- Job: the block of a lathe tool holder. It carries a square-shank tool in front and hangs on a tool post behind.
- Datum: dovetail floor, on its centre line, at the top face.
- Post: vertical 60° female dovetail, 56.08 mm wide at the floor, 39.80 mm at the mouth (sharp corners), 14.10 mm deep; 10 kN clamping on the floor.
- Tool: horizontal shanks of 12.7 to 19.05 mm, edges broken by 0.5 mm; seat at most 20 mm above the underside.
- Four M10 x 1.5 clamp screws from above, 25 and 45 mm each side, 12.9 mm forward; 7.5 kN each. Their 7 x 5 mm points press on the shank.
- M12 x 1.25 stud, 8.9 mm forward, bonded 11 mm deep from the top; 15 N m.
- Cut: 3 kN down, 25 mm beyond the end.
- Chips, coolant, daily changes.
- At most 1.1 kg; 5,000 a year at low cost.

The near screw pair and the levered cut put 15 + 4.9 = 20 kN on one end of the seat. A length of 108 mm leaves 26 mm of solid steel each side of the dovetail to carry it, at 264 MPa nominal. The slot's R0.4 corners clear the shank's broken edges but raise that to an estimated 1,000 MPa, to be tested. So the body is 42CrMo4, hardened to 40 to 45 HRC after milling and tapping.

The slot is 20 mm high and 16 mm deep. Going deeper would thin the web, already 4.7 mm behind the floor's relief. The 17 mm upper lip gives the screws 10.7 mm of full thread on the largest shank; the lower one puts the seat 17 mm up.

The stud hole stops at 15 mm, 2 mm short of the slot. The dovetail's mouth is opened to 42.5 mm and chamfered, which removes its knife edges. Slot and dovetail run out at both ends, so cutter and grinding wheel pass straight through. Mass is 0.98 kg.

The part in build123d (millimetres):

```python
"""Body. Hardened and blackened; the lands, the floor and the flanks of the dovetail are then ground bright.

x runs along the tool slot from the centre line, y from the top face down, z from the front face to the back.
The brief's datum, on the dovetail's floor, is at (0, 0, 20.9).
"""

from math import radians, tan
from build123d import *

LENGTH, HEIGHT, THICK = 108, 54, 35
CHAMFER = 1  # round the back, and on the four corners
FRONT_CHAMFER = 0.5
LIP = 17  # above the slot
SLOT_H, SLOT_DEPTH = 20, 16  # for square shanks of 1/2 to 3/4 inch
SLOT_R = 0.4  # clears a shank's edge broken by 0.4 or more, so that it lies on seat and back wall
DOVE_W, DOVE_DEPTH, DOVE_ANGLE = 56.08, 14.1, 60  # CXA (series 300) tool post dovetail, to sharp corners
MOUTH_W, MOUTH_CHAMFER = 42.5, 1.2
ROOT_R = 0.5
RELIEF_W, RELIEF_DEPTH = 36, 0.2  # in the middle of the dovetail's floor
LEAD_IN = 0.4  # on both ends of the dovetail
FLOOR_Z = THICK - DOVE_DEPTH
NOSE_Z = FLOOR_Z + (DOVE_W - MOUTH_W) / 2 * tan(radians(DOVE_ANGLE))  # where a flank meets the mouth
SCREW_D = 10
SCREW_XS, SCREW_Z = (-45, -25, 25, 45), SLOT_DEPTH / 2
SCREW_CSK = 11.5
STUD_D = 12
STUD_PITCH = 1.25
STUD_Z = 12
STUD_THREAD = 10.5  # depth of full thread in the body
STUD_TAPPED = STUD_THREAD + 2 * STUD_PITCH  # with the lead of a bottoming tap
STUD_HOLE = 15  # the thread runs out before the stud can reach this floor
STUD_CORE, STUD_CSK = 10.8, 12.6  # tap drill, and the countersink at the mouth of this thread

with BuildSketch() as dovetail:
    with Locations((0, FLOOR_Z)):
        Trapezoid(DOVE_W, NOSE_Z - FLOOR_Z, DOVE_ANGLE, align=(Align.CENTER, Align.MIN))
        Rectangle(MOUTH_W, 2 * DOVE_DEPTH, align=(Align.CENTER, Align.MIN))
    fillet(dovetail.vertices().group_by(Axis.Y)[0], ROOT_R)
with BuildPart() as body:
    with BuildSketch(Plane.XZ) as plan:  # block with the dovetail
        Rectangle(LENGTH, THICK, align=(Align.CENTER, Align.MIN))
        chamfer(plan.vertices().group_by(Axis.Y)[0], FRONT_CHAMFER)
        chamfer(plan.vertices().group_by(Axis.Y)[-1], CHAMFER)
        add(dovetail.sketch, mode=Mode.SUBTRACT)
        chamfer(plan.vertices().group_by(Axis.Y)[-1].sort_by(Axis.X)[1:3], MOUTH_CHAMFER)
    extrude(amount=-HEIGHT)
    with BuildSketch(Plane.YZ) as end:  # tool slot, and the long chamfers
        Rectangle(HEIGHT, THICK, align=Align.MIN)
        chamfer(end.vertices().group_by(Axis.Y)[0], FRONT_CHAMFER)
        chamfer(end.vertices().group_by(Axis.Y)[-1], CHAMFER)
        with Locations((LIP + SLOT_H / 2, 0)):
            RectangleRounded(SLOT_H, 2 * SLOT_DEPTH, SLOT_R, mode=Mode.SUBTRACT)
    extrude(amount=LENGTH / 2, both=True, mode=Mode.INTERSECT)
    with BuildSketch() as front:  # corner chamfers
        Rectangle(LENGTH, HEIGHT, align=(Align.CENTER, Align.MIN))
        chamfer(front.vertices(), CHAMFER)
    extrude(amount=THICK, mode=Mode.INTERSECT)
    with BuildSketch(Plane.XZ):  # lead-in of the dovetail, top and bottom
        add(dovetail.sketch)
        offset(amount=LEAD_IN, kind=Kind.INTERSECTION)
    lead_in = extrude(amount=-LEAD_IN, taper=45, mode=Mode.SUBTRACT)
    mirror(lead_in, Plane.XZ.offset(-HEIGHT / 2), mode=Mode.SUBTRACT)
    with Locations((0, HEIGHT / 2, FLOOR_Z)):  # relief
        Box(RELIEF_W, HEIGHT, 2 * RELIEF_DEPTH, mode=Mode.SUBTRACT)
    with Locations(Plane.XZ):
        with Locations(*[(x, SCREW_Z) for x in SCREW_XS]):
            CounterSinkHole(SCREW_D / 2, SCREW_CSK / 2, LIP, 90)
        with Locations((0, STUD_Z)):
            CounterSinkHole(STUD_D / 2, STUD_CSK / 2, STUD_TAPPED, 90)
            Hole(STUD_CORE / 2, STUD_HOLE)

result = body.part
```
